A fuse cutout has a hook at its top end from which linemen hang a load-break tool. This part carries the hook from the insulator's arm.

Datum is the M10 arm bolt's axis at the arm's underside. Hood sides, 37.4 mm apart, come down on both sides and should stop the part from turning. The hook's back bar is a 9.5 mm steel rod lying across this part's inward side, with its axis 70.7 mm outward and 59 below. Only about 18 mm of it is straight; then its legs turn outward past the part.

Above, a moving contact comes down to 22 mm below the datum from 82 mm outward. The fuse holder's bumper stops 83.8 mm outward and 60 below. It should have about 3 mm of air when shut, and land on this part if slammed.

Worst load: 200 N down, 145 mm outward. Outdoors; 20,000 a year.

At the bolt, 200 N at 145 mm makes 29 N m. In strip 36.5 wide and 4.76 thick, less an 11 mm hole, that is 300 MPa. S235 would yield, so I take S355, stamped and bent with 10 mm inside radii, and galvanised after the hook is welded on.

The 36.5 mm width leaves about 0.5 mm to each hood side, which keys the part on its single bolt. From the arm it slopes down and outward, clear of the moving contact, then turns nearly upright. The lower end thus offers its inner face to the hook's bar and its outer face to the bumper, with about 3 mm of air.

The last 11 mm are only 17.5 mm wide, widening to full width by 22 mm, because the hook's legs have to pass on both sides. There the load's lever is down to 68 mm, and the stress is about 205 MPa.

The part in CadQuery (millimetres):

```python
"""Hook support. The origin is on the arm bolt's axis at the arm's top face, 8 mm above the brief's datum; Z is up and outward is -X."""

import cadquery as cq

ARM_T = 8
BOLT_HOLE = 11
STRAP_T = 4.76
STRAP_CORNER = 3
SUPPORT_W, SUPPORT_END_W, SUPPORT_TAPER = 36.5, 17.5, (11, 22)  # keyed between the hood's sides, and narrow inside the hook
SUPPORT = [(16, -ARM_T - STRAP_T / 2), (-29, -ARM_T - STRAP_T / 2, 10), (-74, -41, 10), (-78.5, -71)]


def outline(plane, points, depth):
    """A prism through the points, centred on the plane and rounded where a point has a radius."""
    body = (
        cq.Workplane(plane)
        .workplane(offset=-depth / 2)
        .polyline([p[:2] for p in points])
        .close()
        .extrude(depth)
    )
    for x, y, radius in [p for p in points if p[2:]]:
        corner = plane.toWorldCoords((x, y, 0)).toTuple()
        body = body.edges(cq.selectors.NearestToPointSelector(corner)).fillet(radius)
    return body


def band(path, thickness):
    """The edge view of a strip that is bent along a middle line."""
    ways = [(cq.Vector(b[:2]) - cq.Vector(a[:2])).normalized() for a, b in zip(path, path[1:])]
    sides = {1: [], -1: []}
    for point, before, after in zip(path, [ways[0], *ways], [*ways, ways[-1]]):
        mitre = cq.Vector(0, 0, 1).cross(before + after) * (1 / (1 + before.dot(after)))
        for side, edge in sides.items():
            corner = cq.Vector(point[:2]) + mitre * (side * thickness / 2)
            outer = before.cross(after).z * side < 0
            edge.append((corner.x, corner.y, *[r + thickness * outer for r in point[2:]]))
    return sides[-1] + sides[1][::-1]


def both_sides(half):
    return half + [(x, -y, *r) for x, y, *r in reversed(half)]


SUPPORT_END = [(SUPPORT_TAPER[1], SUPPORT_W / 2), (SUPPORT_TAPER[0], SUPPORT_END_W / 2, STRAP_CORNER), (0, SUPPORT_END_W / 2, STRAP_CORNER)]

# A bent strip with rounded corners at its straight end
support = outline(cq.Plane.named("XZ"), band(SUPPORT, STRAP_T), SUPPORT_W)
support = support.edges("|Z and >X").fillet(STRAP_CORNER)

# The narrow end, in the plane of the last leg
(end_x, end_z), (bend_x, bend_z) = SUPPORT[3], SUPPORT[2][:2]
dx, dz = bend_x - end_x, bend_z - end_z
end_plane = cq.Plane(origin=(end_x, 0, end_z), xDir=(dx, 0, dz), normal=(-dz, 0, dx))
waste = (
    cq.Workplane(end_plane)
    .box(2 * SUPPORT_TAPER[1], 2 * SUPPORT_W, 2 * STRAP_T)
    .cut(outline(end_plane, both_sides(SUPPORT_END), 3 * STRAP_T))
)
support = support.cut(waste)

bolt_hole = cq.Workplane("XY").circle(BOLT_HOLE / 2).extrude(-2 * ARM_T)
result = support.cut(bolt_hole)
```
